In a gripper finger, this part swings the fingertip about the middle hinge. Positions are (front, up) from the hinge axis, in the tip's own directions.

- It turns between two bush flanges 27.5 mm apart and carries a 3.97 mm shaft with it. The shaft holds an encoder magnet and has a 3.2 mm waist, 3 mm wide, at mid-length.
- Two rods, with inner faces 6.1 mm apart about mid-length, drive it through a 2.5 mm pin at (13.9, 1.5). The pin turns in this part.
- The touch-pad plate has a flat back at 16.7 front and M2 screws at 20 and 25 up.
- The joint moves 32° back and 48° forward from a pose in which the tip leans 6° back from the link. A 4 mm lead screw runs along the link, 6 mm in front of the hinge, and ends 3 mm below it.
- Torque is 1 N m rated. A knock of 50 N may land 53 mm up the pad.

The load path is short: pad plate, lever, crank pin. I keep it in one 6 mm thick web of 7075, milled to a rough triangle between hinge, crank eye and pad seat. The web fits between the rods with 0.05 mm on each side.

Slim 6 mm hubs extend it to 27.4 mm, which leaves 0.1 mm of end play at the bushes. The bore is reamed to 4 mm from both ends. An M2.5 set screw enters the shaft's waist. It only has to turn the shaft and its magnet, since the finger's torque goes through the web.

A notch behind the crank eye clears the end of the lead screw as the tip curls. The eye is reamed to 2.53 mm.

The pad seat runs up to 28.5 mm. A 50 N knock at 53 mm pries over that edge and pulls about 125 N on the lower M2 screw, which has 6.8 mm of thread depth. A 5 mm hole also passes through the web.

CAD program (FreeCAD, mm):

```python
"""Wide tip lever."""

import math
import FreeCAD as App
import Part
from FreeCAD import Vector

WIDE, NARROW = -1, 1
SIDES = (WIDE, NARROW)
LINK_LEAN = 32
TIP_LEAN = 26
PITCH = {1.6: 0.35, 2: 0.4, 2.5: 0.45, 3: 0.5, 5: 0.8}
LEAD_IN = 0.3
PLATE_IN = 29
MIDDLE = {WIDE: -14.5, NARROW: 21.5}
SPAN = {side: 2 * (PLATE_IN - side * MIDDLE[side]) for side in SIDES}
HINGE_BORE = 4
BUSH_FLANGE = (9, 0.75)
SHAFT_WAIST = (3.2, 3)
END_PLAY = 0.1
HUB_RADIUS = 3.3
HUB_D = 6
NUT_WIDE = 6
CRANK_HOLE = 2.53
CRANK_EYE = 2.6
FINGER_DRIVE = dict(crank=14, crank_angle=78)
LEVER_SEAT = 16.7
LEVER_FOOT = (13.5, 28.5)
LEVER_SCREWS = (20, 25)
LEVER_WINDOW = ((6.5, 11), 5)
LEVER_HEEL, LEVER_NOTCH, LEVER_SET_ANGLE = 174, (7.9, 4.7), -66


def at(x, front, up):
    return Vector(x, -front, up)


def outline(points, x):
    """A closed wire through (front, up) or (front, up, corner radius)."""
    spots, edges, ends = [at(x, *p[:2]) for p in points], [], []
    for k, corner in enumerate(spots):
        radius = points[k][2] if len(points[k]) > 2 else 0
        a = (spots[k - 1] - corner).normalize()
        b = (spots[(k + 1) % len(spots)] - corner).normalize()
        half = math.acos(max(-1, min(1, a.dot(b)))) / 2
        back = radius / math.tan(half)
        middle = corner + (a + b).normalize() * (radius / math.sin(half) - radius) if radius else None
        ends.append((corner + a * back, middle, corner + b * back))
    for (start, middle, end), following in zip(ends, ends[1:] + ends[:1]):
        if middle is not None:
            edges.append(Part.Arc(start, middle, end).toShape())
        if (following[0] - end).Length > 1e-6:
            edges.append(Part.LineSegment(end, following[0]).toShape())
    return Part.Wire(edges)


def across(points, x0, x1):
    """Extrudes a (front, up) outline along the hinges."""
    return Part.Face(outline(points, x0)).extrude(Vector(x1 - x0, 0, 0))


def rod(place, d, start, end):
    """A cylinder from one depth under a seat to another."""
    point, out = place
    return Part.makeCylinder(d / 2, end - start, point - out * end, out)


def tapped(place, size, start, end):
    """A blind thread, with the drill's run-out under it."""
    drill = round((size - PITCH[size]) * 20) / 20
    return [rod(place, size, start, end), rod(place, drill, end, end + 1.6 * PITCH[size])]


def lead_in(place, d):
    point, out = place
    return Part.makeCone(d / 2, d / 2 + LEAD_IN, LEAD_IN, point - out * LEAD_IN, out)


def polar(radius, angle):
    return radius * math.sin(math.radians(angle)), radius * math.cos(math.radians(angle))


def set_seat():
    """A hinge's set screw, with its point in the shaft's waist."""
    out = at(0, *polar(1, LEVER_SET_ANGLE))
    return out * (SHAFT_WAIST[0] / 2 + 3), out


def hub_half(side):
    """Half the room between a hinge's bushes, less its end play."""
    return SPAN[side] / 2 - BUSH_FLANGE[1] - END_PLAY / 2


side = WIDE

# A seat is a hole's mouth and the direction out of the work
crank = polar(FINGER_DRIVE["crank"], FINGER_DRIVE["crank_angle"] + LINK_LEAN - TIP_LEAN)
end = (at(hub_half(side), 0, 0), Vector(1, 0, 0))
far_end = (at(-hub_half(side), 0, 0), Vector(-1, 0, 0))
chin = crank[1] - CRANK_EYE

lever = across([(*polar(HUB_RADIUS * math.sqrt(2), LEVER_HEEL), HUB_RADIUS), (*LEVER_NOTCH, 2.45),
                (crank[0] - 1.4, chin, CRANK_EYE), (LEVER_SEAT, chin, CRANK_EYE),
                (LEVER_SEAT, LEVER_FOOT[1]), (7.7, LEVER_FOOT[1], 3), (-5.1, -0.1, 1)],
               -NUT_WIDE / 2, NUT_WIDE / 2)
lever = lever.fuse(rod(end, HUB_D, 0, 2 * hub_half(side))).removeSplitter()

# Hinge bore
holes = [rod(end, HINGE_BORE, 0, 2 * hub_half(side)), lead_in(end, HINGE_BORE), lead_in(far_end, HINGE_BORE)]

# Crank hole
crank_seat = (at(side * NUT_WIDE / 2, *crank), Vector(side, 0, 0))
holes += [rod(crank_seat, CRANK_HOLE, 0, NUT_WIDE), lead_in(crank_seat, CRANK_HOLE)]

# Window, set screw and foot screws
holes.append(rod((at(NUT_WIDE / 2, *LEVER_WINDOW[0]), Vector(1, 0, 0)), LEVER_WINDOW[1], 0, NUT_WIDE))
holes.append(rod(set_seat(), 2.5, -0.2, 4.4))
for up in LEVER_SCREWS:
    holes += tapped((at(0, LEVER_SEAT, up), at(0, 1, 0)), 2, 0, 6.8)

for hole in holes:
    lever = lever.cut(hole)

result = lever.removeSplitter()
Part.show(result)
```
